- Removable outer wall of a hollow leg.
- Datum: drive axle; y forward, z up.
- Leg outline: (545,-88), (-62,-58), (-62,66), (35,300), (35,516), (145,516), (145,290), (235,168), (545,-28).
- M6 threads: (-37,64), (85,-48), (295,-50), (425,20), (240,130); also y 46 and 134 at z 194 and 506.
- Front axle: 20 mm, at (515,-55). Its M16 nut, on a 30 mm washer, clamps this wall onto a 28 mm boss inside the leg.
- A gear motor stands 10 mm out past this wall. From its output at (164.4,0), along its own axes leaning 4 degrees nose down, the gearbox fills -50 to 50 by -50 to 71.5, and the motor runs on to 215 between heights 10.5 and 69.5. It shifts ±3 mm.
- A hatch covers -143 to 223 by -62 to 76 there, on 7.1 mm press-in standoffs at (-131,-3) and (211,-3).
- The chain behind the gearbox needs oiling.
- Rain, mud; 300 a year.

The cover comes off for service, so it is a flat 2 mm S235 sheet, laser cut and powder coated. Nine 6.6 mm holes take M6 screws into the leg's posts and slide frame, so the cover also ties the box together. The front axle passes a 20.2 mm hole, and its nut clamps the sheet. That nut must come off before the cover does, which leaves the front wheel's axle loose, so the leg is propped up first.

The gear motor stands out past the leg, so the sheet is cut out round it. The opening follows the gearbox and motor in steps, leaving 1.5 mm or more above and below and 5 mm or more at the ends, which allows for the 3 mm of chain adjustment. Following the shape keeps metal under the hatch's rim and room for its standoffs.

A tail of the opening runs 60 mm further back, to oil and feel the chain with only the hatch off. Two 30 x 14 mm slots vent the leg.

The model, in FreeCAD:

```python
"""Leg cover. The drive axle is at y 5, z 200; x = 0 is the middle of the sheet."""

import FreeCAD as App
import Part
from FreeCAD import Vector
from math import asin, cos, pi, radians, sin, tan

CLEAR = {3: 3.4, 4: 4.5, 5: 5.5, 6: 6.6, 8: 9, 10: 11}
SIDES = (1, -1)  # front, rear
THIN = 2
BEAM_Y, BEAM_Z = 95, 580
LEG_T = 3
LEG_TOP = 716
COLUMN_REAR, COLUMN_FRONT, HEEL_Y = 40, 150, -57
LEG_TOE = (550, 112)
LEG_BACK = [LEG_TOE, (HEEL_Y, 142), (HEEL_Y, 266), (COLUMN_REAR, 500), (COLUMN_REAR, LEG_TOP - LEG_T)]
LEG_FRONT = [(COLUMN_FRONT, LEG_TOP - LEG_T), (COLUMN_FRONT, 490), (240, 368), (LEG_TOE[0], 172), (LEG_TOE[0], LEG_TOE[1] + 2.2)]
LEG_VENTS = [(176, 398), (214, 369)]
LEG_POSTS = [(-32, 264), (90, 152), (300, 150), (430, 220), (245, 330)]
AXLE_Y, DRIVE_R, FRONT_AXLE_Y, FRONT_R = 5, 200, 520, 145
LIFT_DOWN = 115
LIFT_UP = 85
CARRIAGE_H = 70
SLOT_Z = (BEAM_Z - LIFT_DOWN - CARRIAGE_H / 2, BEAM_Z + LIFT_UP + CARRIAGE_H / 2)
LIFT_PLATE_T = 12
LIFT_SCREW_Y = 44
FOOT_ROOM = 30
LIFT_FOOT_Z, LIFT_HEAD_Z = SLOT_Z[0] - FOOT_ROOM, SLOT_Z[1]
LIFT_SCREWS = [(BEAM_Y + s * LIFT_SCREW_Y, z) for z in (LIFT_FOOT_Z - LIFT_PLATE_T / 2, LIFT_HEAD_Z + LIFT_PLATE_T / 2) for s in SIDES]
CHAIN_P = 9.525
BIG_TEETH = 30
WHEEL_CHAIN = (56, 12)


def pitch_radius(teeth):
    return CHAIN_P / 2 / sin(pi / teeth)


def chain_span(links, teeth):
    span = links * CHAIN_P / 3
    for _ in range(8):
        lean = asin((pitch_radius(BIG_TEETH) - pitch_radius(teeth)) / span)
        span = (links - (BIG_TEETH + teeth) / 2 - (BIG_TEETH - teeth) * lean / pi) * CHAIN_P / 2 / cos(lean)
    return span


WHEEL_SPAN = chain_span(*WHEEL_CHAIN)
GEARBOX_LEAN = 4


def on_gearbox(ahead, up):
    """y and z of a place so far along the motor and above its output."""
    p = App.Rotation(Vector(0, 0, 1), -GEARBOX_LEAN).multVec(Vector(ahead, up, 0))
    return AXLE_Y + WHEEL_SPAN + p.x, DRIVE_R + p.y


HATCH_AT = (40, 7)
HATCH_HOLES = [(s * 171, -10) for s in SIDES]
HATCH_SCREWS, HATCH_POST_D = [on_gearbox(HATCH_AT[0] + y, HATCH_AT[1] + z) for y, z in HATCH_HOLES], 7.1
HATCH_OPENING = [(*on_gearbox(*p), 3) for p in ((-118, -30), (-58, -30), (-58, -52), (55, -52), (55, 8), (220, 8), (220, 73), (-58, 73), (-58, 40), (-118, 40))]  # its rear end is for oiling the chain


def sheet(edges):
    """The sheet's thickness of the area inside these edges."""
    return Part.Face(Part.Wire(edges)).extrude(Vector(THIN, 0, 0))


def outline(points):
    """A sheet through (y, z) points; a third number rounds that corner."""
    path = []
    for before, here, after in zip(points[-1:] + points[:-1], points, points[1:] + points[:1]):
        p = Vector(-THIN / 2, here[0], here[1])
        if len(here) < 3:
            path.append([p])
            continue
        r = here[2]
        u, v = ((Vector(-THIN / 2, q[0], q[1]) - p).normalize() for q in (before, after))
        half = u.getAngle(v) / 2
        path.append([p + u * (r / tan(half)), p + (u + v).normalize() * (r / sin(half) - r), p + v * (r / tan(half))])
    edges = []
    for corner, following in zip(path, path[1:] + path[:1]):
        if len(corner) == 3:
            edges.append(Part.Arc(*corner).toShape())
        edges.append(Part.LineSegment(corner[-1], following[0]).toShape())
    return sheet(edges)


def slot(place, length, width, angle):
    """A round-ended slot of this overall length, turned up from y."""
    c = Vector(-THIN / 2, *place)
    along = Vector(0, cos(radians(angle)), sin(radians(angle)))
    across = Vector(0, -along.z, along.y) * (width / 2)
    tip, end = along * (length / 2), along * ((length - width) / 2)
    return sheet([
        Part.Arc(c + end - across, c + tip, c + end + across).toShape(),
        Part.LineSegment(c + end + across, c - end + across).toShape(),
        Part.Arc(c - end + across, c - tip, c - end - across).toShape(),
        Part.LineSegment(c - end - across, c + end - across).toShape(),
    ])


def holes(places, d):
    """Cutters for round holes through the sheet."""
    return [Part.makeCylinder(d / 2, THIN, Vector(-THIN / 2, y, z), Vector(1, 0, 0)) for y, z in places]


def leg_side():
    """The cover's outline, its vents, and the holes for the slide frame and the front axle."""
    side = outline([LEG_TOE, *[(*p, 2 * THIN) for p in LEG_BACK[1:3]], (*LEG_BACK[3], THIN), (COLUMN_REAR, LEG_TOP), (COLUMN_FRONT, LEG_TOP),
                    *[(*p, THIN) for p in LEG_FRONT[1:3]], (*LEG_FRONT[3], 2 * THIN)])
    cutters = [slot(p, 30, 14, 70) for p in LEG_VENTS]
    cutters += holes(LIFT_SCREWS, CLEAR[6])
    cutters += holes([(FRONT_AXLE_Y, FRONT_R)], 20.2)
    return side.cut(cutters)


cover = leg_side().cut(holes(LEG_POSTS, CLEAR[6]) + holes(HATCH_SCREWS, HATCH_POST_D) + [outline(HATCH_OPENING)])

result = cover
Part.show(result)
```
